Each of an oven's two vacuum valves has an O-ring round its stem. This ring lies on top of the O-ring, keeps it in its box, and gives the stem enough friction to stay where the user leaves it.

Depths are below the valve body's top face.
- Stem: 7.94 mm, stainless. In one valve it turns by 90°; in the other it screws through four turns and rises 4 mm.
- O-ring: 8 mm inside, cord 2.5 mm, in a box of 12 mm bore that opens at 3.5.
- There the bore steps out to 14 mm.
- A sleeve closes the 14 mm bore from above, down to 2. In the screwed valve its mouth is a 10 mm threaded hole, which the O-ring must not enter.
- No grease; solvent vapours; up to 40 °C.
- One design for both valves, 600 a year.

The ring fills the space between the step and the sleeve: 14 mm outside and 1.5 mm thick. It rests on a ledge 1 mm wide round the O-ring's box.

Its bore is 7.9 mm, 0.04 less than the stem, so it grips lightly all round. That friction holds the valve's setting. PTFE suits this, because it slides dry without sticking, yields to the tight fit and withstands solvents.

In the screwed valve the rising stem drags the O-ring upward. The O-ring lies between radii of about 4 and 6 mm, and the threaded hole above has a radius of 5, so without this ring it could be drawn into the thread. The plain washer shape works the same in both valves and either way up. It is turned from rod and parted off to thickness.

The model, in CadQuery:

```python
"""Packing. z runs up from its lower face, which lies 3.5 below the valve body's top face."""

import cadquery as cq

PRESS, RUNNING = 0.02, 0.06  # the ring's bore is twice PRESS under the stem; the stem is turned RUNNING under its nominal size
STEM_D = 8
PACKING_D, PACKING_Z = 14, (-8.5, -7)  # heights from a plane 5 above the valve body's top face

d = PACKING_D
length = PACKING_Z[1] - PACKING_Z[0]
bore = STEM_D - RUNNING - 2 * PRESS

result = cq.Workplane("XY").circle(d / 2).circle(bore / 2).extrude(length)
```
